The ankle pitches and rolls about two axes that cross at one point, and this part joins shin and foot there. That point is the datum; x is the pitch axis, y the roll axis.

The shin's fork has inner faces at x ±17, and the foot's two lugs at y ±21. A 0.9 mm thrust washer goes into each of the four gaps. Four hardened pins, one from each side, turn in needle bearings in fork and lugs. Each pin has a 12 mm journal and, inward of it, a stem 10.04 mm thick and 10 mm long, which this part must hold without play. The bearings' centres lie 6 mm beyond this part's ends.

Travel is 70 degrees toes up, 30 down and 25 to each side. The weight and the pull of the ankle's rods add up to 3.5 kN downward. Two per robot, so 200 a year.

Washers of 0.9 mm with 0.1 mm of play set the spans: 32 mm along x and 40 along y. The body is a flat plus, 18 mm thick with arms 18 mm wide, milled from 42CrMo4.

Each pair of pins shares one 10 mm hole, reamed right through, so opposite journals line up. The stems have 0.04 mm of interference. Only 4 mm of wall surrounds them, and steel keeps its grip at that thickness.

The two holes cross in the middle. Along x the stems end 6 mm from the centre and the other hole begins at 5, so the pins don't meet and each stem is gripped over its full length.

At 1.75 kN a bearing, 26 mm from the centre on the longer arms, the middle bends with 46 N m. The 4 mm left above and below the hole, over the arm's 18 mm of width, carry that at about 57 MPa; the side arms' free ends hardly help. The inner corners have a 4.5 mm radius.

The part in CadQuery (millimetres):

```python
"""Ankle cross."""

import cadquery as cq

CROSS = (32, 40, 18)

x, y, z = CROSS
cross = (
    cq.Workplane("XY")
    .box(18, y, z)
    .union(cq.Workplane("XY").box(x, 18, z))
)
cross = cross.edges("|Z and (<X or >X or <Y or >Y)").fillet(1)
cross = (
    cross.edges("|Z")
    .edges(cq.selectors.BoxSelector((-10, -10, -z), (10, 10, z)))
    .fillet(4.5)
)
cross = cross.cut(cq.Workplane("XZ").circle(10 / 2).extrude(y / 2, both=True))
cross = cross.cut(cq.Workplane("YZ").circle(10 / 2).extrude(x / 2, both=True))

result = cross
```
